Each driven wheel of a 70 kg indoor robot turns on a 20 mm shaft in two 6004 ball bearings. An end screw clamps shaft shoulder, bearings and wheel hub into one stack. The same spacer fills both gaps in it.

Positions along the shaft, from its shoulder:
- First bearing 0 to 12 mm, second 19 to 31 mm, flat hub face at 38 mm.
- At that face the hub's 20 mm bore has a 0.6 mm chamfer and a keyway, 6 mm wide, that reaches 12.8 mm from the axis.
- The bearings' inner rings are 27 mm outside; their outer rings begin at 27.6 mm and stand still.
- A retaining ring in the housing, 37.5 mm inside, surrounds the gap next to the hub.

Requirements:
- Carry up to 10 kN of clamping force and turn with the shaft.
- Slide on by hand; of the bearings, touch the inner rings only.
- Dry indoor air.
- 400 a year.

Both gaps are 7 mm, so one ring serves in both places. Its length sets the bearings' spacing and the wheel's position, so the faces matter most: it is turned and bored, then faced to length.

The bore is 20.1 mm, which slides over the 20 mm shaft. The outside is 26 mm. That stays 0.5 mm inside the edge of the 27 mm inner ring all round, so the spacer can't rub on the standing outer ring.

Edges are broken by 0.3 mm. The faces then reach from 20.7 to 25.4 mm. Against the hub, its chamfer and keyway leave about 141 mm² of contact, and 10 kN presses that with 71 MPa. Free-cutting steel takes that easily and turns with short chips. Blackening is enough against rust indoors.

CAD program (OpenSCAD, mm):

```openscad
// Bearing spacer.

$fn = 96;

SPACER_L = 7;
SPACER_BORE = 20.1;
SPACER_OUTSIDE = 26;

// The profile of a bush as (radius, z), its four corners broken by edge.
module bush(bore, outside, z0, z1, edge = 0.3) {
    ri = bore / 2;
    ro = outside / 2;
    polygon([
        [ri + edge, z0], [ro - edge, z0],
        [ro, z0 + edge], [ro, z1 - edge],
        [ro - edge, z1], [ri + edge, z1],
        [ri, z1 - edge], [ri, z0 + edge]
    ]);
}

module bearing_spacer() {
    rotate_extrude()
        bush(SPACER_BORE, SPACER_OUTSIDE, 0, SPACER_L);
}

bearing_spacer();
```
